- A knob turns this screw, and the screw pushes a hardened face with a steel ball. It sets a probe needle to within micrometres.
- Distances from the knob's inner face, at mid travel: brass bush from 10.5 to 19.5 mm; pushed face at 26.5 mm. On one axis that face is a 45° ramp, which crosses the screw's axis at 27.2 mm and touches the ball on its flank.
- Bush thread: 3/16-100 (4.76 mm, 0.254 mm pitch). The bush sits in a 6.5 mm bore.
- Travel: 5.8 mm each way. Inward travel must end positively on the bush, even with the knob forced to 0.2 N m.
- Knob: 6 mm long, with a 4.0 mm bore.
- Tip: a bought hard steel ball of 3.5 mm.
- Working thrust: up to 8 N, and the same sideways on one axis.
- 1,500 a year.

Turning with a single-point thread suits so fine a pitch, and 303 stainless cuts freely and runs well in brass.

The stop comes first. A collar of 5.2 mm diameter and 4.7 mm length meets the bush after 10.5 − 4.7 = 5.8 mm. Forced to 0.2 N m, the thread would pull 0.2/(0.0023·0.19) = 460 N if the collar turned on the bush without friction; with friction there too, it pulls about 0.2/(0.0023·0.19 + 0.0024·0.15) = 250 N. The relief behind the collar is 4.4 mm across, so it sees at most 460/15.2 = 30 MPa. That relief, 1.1 mm long, also lets the threading tool run out.

The thread continues to 23.95 mm, so at least 7.6 mm, or 30 pitches, stays in the bush at either end of travel. The ball is pressed into a 3.48 mm seat whose lip passes its centre by 0.2 mm. The seat's floor carries the thrust. A 4.03 mm knurled spigot with a 0.3 mm chamfer is the press fit for the knob.

The part in FreeCAD (millimetres):

```python
"""Fine screw."""

import FreeCAD as App
import Part
from FreeCAD import Vector

STROKE = 5.8
FINE_D = 4.76
FINE_REACH = 26.5
TIP_D, TIP_SEAT_D, TIP_RIM_D, TIP_LIP, TIP_CONE = 3.5, 3.48, 3.9, 0.2, 1
FINE_L = FINE_REACH - TIP_D / 2 + TIP_LIP
NECK_Z, NECK_L, NECK_D = 2, 0.8, 4.2
RUNOUT_L, RUNOUT_D = 1.1, 4.4
KNOB_H = 6
SPIGOT_D = 4.03
LEAD_IN = 0.3
BLOCK_H = 16
COLLAR_D, COLLAR_L = 5.2, FINE_REACH - BLOCK_H - STROKE  # seats on the bush, so that a forced knob can't load the slide

# half section as (diameter, z), from the tip seat down to the spigot
profile = [
    (0, FINE_L - TIP_D / 2 - TIP_LIP),
    (TIP_SEAT_D, FINE_L - TIP_D / 2 - TIP_LIP),
    (TIP_SEAT_D, FINE_L),
    (TIP_RIM_D, FINE_L),
    (FINE_D, FINE_L - TIP_CONE),
    # neck and thread run-out
    (FINE_D, COLLAR_L + RUNOUT_L),
    (RUNOUT_D, COLLAR_L + RUNOUT_L),
    (RUNOUT_D, COLLAR_L),
    (COLLAR_D, COLLAR_L),
    (COLLAR_D, NECK_Z + NECK_L),
    (NECK_D, NECK_Z + NECK_L),
    (NECK_D, NECK_Z),
    (COLLAR_D, NECK_Z),
    # knob's seat and spigot
    (COLLAR_D, 0),
    (SPIGOT_D, 0),
    (SPIGOT_D, LEAD_IN - KNOB_H),
    (SPIGOT_D - 2 * LEAD_IN, -KNOB_H),
    (0, -KNOB_H),
]
points = [Vector(d / 2, 0, z) for d, z in profile]
section = Part.Face(Part.makePolygon(points + points[:1]))
screw = section.revolve(Vector(0, 0, 0), Vector(0, 0, 1), 360)

result = screw
Part.show(result)
```
